Please draw the hose connection for a vacuum housing. A suction hose of 25 mm inside diameter pushes onto it and may tug with 50 N.

All depths count from the housing's flat pad, 34 mm square. In the pad is a recess, 30 mm across and 1.2 mm deep, for an O-ring of 27 x 1.5 mm. From its floor an M25x1.5 thread runs through a plastic wall into the air chamber, which starts 8.5 mm deep. A shaft turns 15.3 mm deep and must not be touched.

It passes 60 m³/h and should nowhere be tighter than 300 mm². Pressure runs from -0.98 to +3 bar, and neither direction may shift the O-ring. The fitter tightens it to 5 Nm before the hose goes on. It may stand out 42 mm from the pad. Quantity: 300 a year.

A spanner needs flats outside, where the hose and the round collar are. I put the drive inside: a broached socket for a 19 mm hexagon key, open right through. With its pilot bore it leaves 319 mm², so it is the throat and still above 300. A 2 mm groove under the socket gives the broach's chips somewhere to go.

The piece is turned from 6061 bar in two set-ups and anodised. The hose end is 25 mm outside and 22.5 mm inside, with two beads of 27 mm to grip the hose, and it ends 32 mm from the pad. The beads alone are not to be trusted at blow-off: 3 bar on the 25 mm bore push the hose off with 147 N, and with the tug that makes about 200 N. So the hose also needs a clamp, at most 7 mm wide, between the two beads.

A 32 mm collar seats on the pad. Under it a 26 mm shoulder forms the inner wall of the O-ring's gland, so vacuum can't suck the ring inward; the recess holds it against blow-off. The stub is 9.5 mm long, which takes the thread through the wall and stays 5.8 mm off the shaft.

CAD program (CadQuery, mm):

```python
"""Hose barb. Origin in the middle of the collar's sealing face; the hose end points to +Z."""

import math

import cadquery as cq

EDGE = 0.3
LEAD_IN = 0.5
GROOVE_W = 2
BARB_THREAD = 25
BARB_GLAND_D = 30
BARB_D, BARB_L = 25, 32
BARB_COLLAR_D, BARB_COLLAR_T = 32, 4.5
BEADS = (11.5, 20.5)
BEAD_R, BEAD_ROOT = 1, 0.5
BARB_BORE, STUB_BORE, STUB_L = 22.5, 21, 9.5
KEY_AF, KEY_PILOT, KEY_Z0, KEY_Z1 = 19.1, 19.5, 3.5, 10.5  # socket for a 19 hexagon key, 319 mm2, to tighten it to 5 Nm
CHIP_GROOVE_W = 2  # under the socket
BARB_SHOULDER_D, BARB_SHOULDER_H = BARB_GLAND_D - 2 * GROOVE_W, 1  # the gland's inner wall, which holds the O-ring against the vacuum
BARB_RELIEF_D, BARB_RELIEF_W = 23, 2.3
BARB_THREAD_AT = BARB_SHOULDER_H + BARB_RELIEF_W


def rims(part, d, z):
    """The circular edges of a diameter at a height."""
    return part.edges("%CIRCLE").filter(lambda e: abs(2 * e.radius() - d) < 1e-4 and abs(e.Center().z - z) < 1e-4)


# each bead runs into the barb through a root fillet on either side
root_z = math.sqrt((BEAD_R + BEAD_ROOT) ** 2 - BEAD_ROOT**2)
bead_x = BARB_D / 2 + BEAD_ROOT * BEAD_R / (BEAD_R + BEAD_ROOT)
bead_z = root_z * BEAD_R / (BEAD_R + BEAD_ROOT)

section = (
    cq.Workplane("XZ")
    .moveTo(BARB_BORE / 2, 0)
    .lineTo(BARB_COLLAR_D / 2, 0)
    .lineTo(BARB_COLLAR_D / 2, BARB_COLLAR_T)
    .lineTo(BARB_D / 2 + BEAD_ROOT, BARB_COLLAR_T)
    .tangentArcPoint((-BEAD_ROOT, BEAD_ROOT))
)
for z in BEADS:
    section = (
        section.lineTo(BARB_D / 2, z - root_z)
        .tangentArcPoint((bead_x, z - bead_z), relative=False)
        .threePointArc((BARB_D / 2 + BEAD_R, z), (bead_x, z + bead_z))
        .tangentArcPoint((BARB_D / 2, z + root_z), relative=False)
    )
barb = section.lineTo(BARB_D / 2, BARB_L).lineTo(BARB_BORE / 2, BARB_L).close().revolve(360, (0, 0, 0), (0, 1, 0))
barb = rims(barb, BARB_D, BARB_L).chamfer(LEAD_IN)
barb = rims(barb, BARB_COLLAR_D, BARB_COLLAR_T).chamfer(EDGE)

barb = barb.union(cq.Workplane("XY").circle(BARB_RELIEF_D / 2).extrude(KEY_Z0, both=True))
barb = barb.union(cq.Workplane("XY").circle(BARB_SHOULDER_D / 2).extrude(-BARB_SHOULDER_H))
barb = rims(barb, BARB_SHOULDER_D, -BARB_SHOULDER_H).chamfer(EDGE)
barb = barb.union(
    cq.Workplane("XY").workplane(offset=-BARB_THREAD_AT).circle(BARB_THREAD / 2).extrude(BARB_THREAD_AT - STUB_L)
)
socket = cq.Workplane("XY").workplane(offset=KEY_Z0)
barb = barb.union(socket.circle(BARB_BORE / 2).extrude(KEY_Z1 - KEY_Z0))
barb = barb.cut(cq.Workplane("XY").circle(KEY_PILOT / 2).extrude(BARB_L, both=True))
barb = rims(barb, BARB_BORE, BARB_L).chamfer(EDGE)
barb = rims(barb, KEY_PILOT, KEY_Z1).chamfer(LEAD_IN)

barb = barb.cut(socket.polygon(6, KEY_AF / math.cos(math.pi / 6)).extrude(KEY_Z1 - KEY_Z0))
barb = barb.cut(socket.circle(STUB_BORE / 2).extrude(-(KEY_Z0 + STUB_L)))
barb = barb.cut(socket.circle(BARB_BORE / 2).extrude(-CHIP_GROOVE_W))
barb = rims(barb, BARB_THREAD, -STUB_L).chamfer((BARB_THREAD - BARB_RELIEF_D) / 2)

result = barb
```
